- Holds a 0.3 kg battery down in a rover that is driven off kerbs.
- Datum: the middle of the pack's top face. The pack is 139 mm long and 47 mm wide.
- A cradle stands at each end, 8 mm thick and level with the pack's top, with an M3 thread at 73.7 mm from the middle.
- Three leads leave the top near one long side: two of 4 mm, 16.5 mm from the centre line, and one of 3 mm, 19.5 mm from it.
- Upward load: about 20 N as the pack rebounds.
- Students change the pack often, by hand and without tools.
- Dry surroundings.
- 12 a year.

Pack and cradles are level, so a flat strip reaches across all three and needs no bend. It is laser-cut from 2 mm 5052, which costs next to nothing at twelve a year.

Taking 20 N in the middle of the 147 mm span, the moment is 20 x 147 / 4 = 735 N mm. A strip 20 mm wide and 2 mm thick has 13.3 mm³ of section, so it sees 55 MPa, well inside the alloy's strength. It bends by about 1.4 mm, which the pack's cradles, as deep as the pack itself, can spare.

The width also leaves the leads alone. The strip's edge lies 10 mm from the centre line and the nearest lead begins at 14.5 mm.

The bar is 156 mm long, with a 3.4 mm hole at each end for a thumb screw. Corners are rounded to 3 mm and the edges tumbled, since hands handle it daily.

The model, in CadQuery:

```python
"""Battery bar."""

import cadquery as cq

SHEET = 2
CLEAR = 3.4
BATTERY = (139, 47, 25)
CRADLE_WALL = 8


def pair(u, v):
    return [(-u, v), (u, v)]


BAR_HOLES = pair((BATTERY[0] + CRADLE_WALL) / 2 + 0.2, 0)

end = BATTERY[0] / 2 + CRADLE_WALL + 0.5

bar = cq.Workplane("XY").rect(2 * end, 20).extrude(SHEET).edges("|Z").fillet(3)
holes = cq.Workplane("XY").pushPoints(BAR_HOLES).circle(CLEAR / 2).extrude(SHEET)

result = bar.cut(holes)
```
